The drone's spray tank rests on load cells and is lifted out for cleaning. Two pegs under its shoulders must guide it back into place and stop it sliding. Side force has to go into the cell's bar, never round it into the frame.

Measure from the tank's flat underside, and square to it. Underside, bar and side beam all rise 12.7° toward the rear, but the tank is lowered and lifted straight up and down. It lies on an aluminium bar 4 mm thick, with a 16 mm hole for the peg. The frame's side beam is 15 mm below the tank's underside and must not be touched. The tank is blown HDPE with a 3 mm wall, and may not be pierced.

Full, the tank weighs about 44 kg. Allow for 1 g sideways on one peg alone, 430 N. Farm chemicals will run over it. 60,000 a year.

A wall that may not be pierced rules out screws, and HDPE glues badly. Welding is left, so the peg is HDPE too. Its round shape lets it be spun against the tank until the faces melt together.

It is a cone, 14 mm across at the tank and 8 mm at its tip. The tip enters the 16 mm hole up to 4 mm off centre, and the cone then guides the tank in. Because of the slope, the tip of a well-aimed tank arrives 11 × tan 12.7° = 2.5 mm aft of the hole's centre. So the tank may be 6.5 mm too far forward or 3.1 mm to either side, but only 1.5 mm too far aft. The cone's sides lean 15.3°, more than the slope, so the peg also lifts out without catching. Seated, it has 1 mm of play all round, so it doesn't jam and spoil the weighing. The weld squeezes a bead of melt out into this gap, which must be trimmed off. At 11 mm long it stays 4 mm clear of the side beam.

The peg is hollow, with walls of about 3 mm, so it moulds without sink marks. The ring at its foot has 109 mm²; 430 N on one peg gives 4 MPa shear. The weld's strength has to be tested.

The part in CadQuery (millimetres):

```python
"""Tank peg. Spin-welded under a shoulder; its cone finds the hole in the load cell's bar as the tank is lowered.
Drawn upside down: z = 0 is the tank's underside, and z runs down to the tip."""

import cadquery as cq

PEG_D = 14
PEG_H = 11

peg = (
    cq.Workplane("XZ")
    .polyline([
        (PEG_D / 2, 0),
        (PEG_D / 2 - 3, PEG_H),
        (0, PEG_H),
        (0, PEG_H - 2.5),
        (1.8, PEG_H - 2.5),
        (PEG_D / 2 - 3.2, 0),
    ])
    .close()
    .revolve(360, (0, 0), (0, 1))
    .edges(">Z")
    .fillet(1.5)
)

result = peg
```
